Design the piece that holds a pair of screw bearings in their housing. Measure from the housing's outer face, on the screw's axis.

- The bore is 28 mm. The bearings' outer rings end 1 mm below the face; a matched pair may be up to 0.5 mm narrower. The outer rings must be clamped, whatever the pair's width.
- The outer rings are open inside 23.3 mm. Nothing may touch the inner rings.
- A clamp nut 22 mm across turns with the screw, from 3 mm above the face outward.
- The housing has four M4 threads, 9.5 mm deep, on a 36 mm circle.
- A plate round the piece leaves an opening of 45 mm. A turning pulley hub begins 11 mm above the face, and screw heads must stay below it.
- Peak thrust is 1,220 N, outward.
- 500 a year.

The rings must be clamped, never the housing face, so this is a flanged ring whose spigot is deliberately too long. The spigot reaches 1.6 mm and the rings lie 1 mm down, so the flange stands 0.6 mm clear. With the narrowest pair, 0.1 mm is still left.

It is turned from C45 and blackened. Spigot and flange face are cut in one chucking, so an even gap under the flange shows that the piece sits square. The four screws are tightened crosswise, in steps, to the same torque, so the push on the rings is even.

The spigot is 27.9 mm, an easy fit in the 28 bore. The 23.5 mm hole leaves the turning nut 0.75 mm all round and still covers the outer rings.

The flange is 44 mm across and 4 thick, with four 4.5 mm holes. M4 heads end 0.6 + 4 + 4 = 8.6 mm above the face, below the hub. At 0.7 N m each screw pulls about 0.7/(0.2 x 0.004) = 875 N, so four give 3,500 N against the 1,220 N thrust.

The part in build123d (millimetres):

```python
"""Bearing retainer. Its spigot bears on the outer rings while the flange still stands clear of the housing.

Z = 0 is the flange's underside, 0.6 above the housing's outer face; +Z points outward.
"""

import math
from build123d import *

METRIC = {2.5: (0.45, 2.9, 4.5, 2), 3: (0.5, 3.4, 5.5, 2.5), 4: (0.7, 4.5, 7, 3), 5: (0.8, 5.5, 8.5, 4), 6: (1, 6.6, 10, 5)}
EDGE = 0.5  # edge break on the flange
HOUSING_L = 19.5
FIXED_BEARING, SHOULDER_T, SHOULDER_D = (12, 28, 8), 2.5, 23.5  # two 7001 in an H7 bore
RETAINER_D = 44
RETAINER_T = 4
RETAINER_PCD = 36
RETAINER_GAP = 0.6
RETAINER_SPIGOT_D, RETAINER_SPIGOT_L = FIXED_BEARING[1] - 0.1, HOUSING_L + RETAINER_GAP - SHOULDER_T - 2 * FIXED_BEARING[2]
SIDES = (-1, 1)
UP = (Align.CENTER, Align.CENTER, Align.MIN)
DOWN = (Align.CENTER, Align.CENTER, Align.MAX)


def grid(a, b, middle=0):
    """The corners of a rectangle."""
    return [(middle + s * a / 2, t * b / 2) for s in SIDES for t in SIDES]


RETAINER_HOLES = grid(RETAINER_PCD / math.sqrt(2), RETAINER_PCD / math.sqrt(2))

with BuildPart() as retainer:
    Cylinder(RETAINER_D / 2, RETAINER_T, align=UP)
    Cylinder(RETAINER_SPIGOT_D / 2, RETAINER_SPIGOT_L, align=DOWN)
    chamfer(retainer.faces().sort_by(Axis.Z)[-1].edges(), EDGE)
    chamfer(retainer.faces().sort_by(Axis.Z)[0].edges(), 0.3)
    Hole(SHOULDER_D / 2)
    with Locations(*RETAINER_HOLES):
        Hole(METRIC[4][1] / 2)

result = retainer.part
```
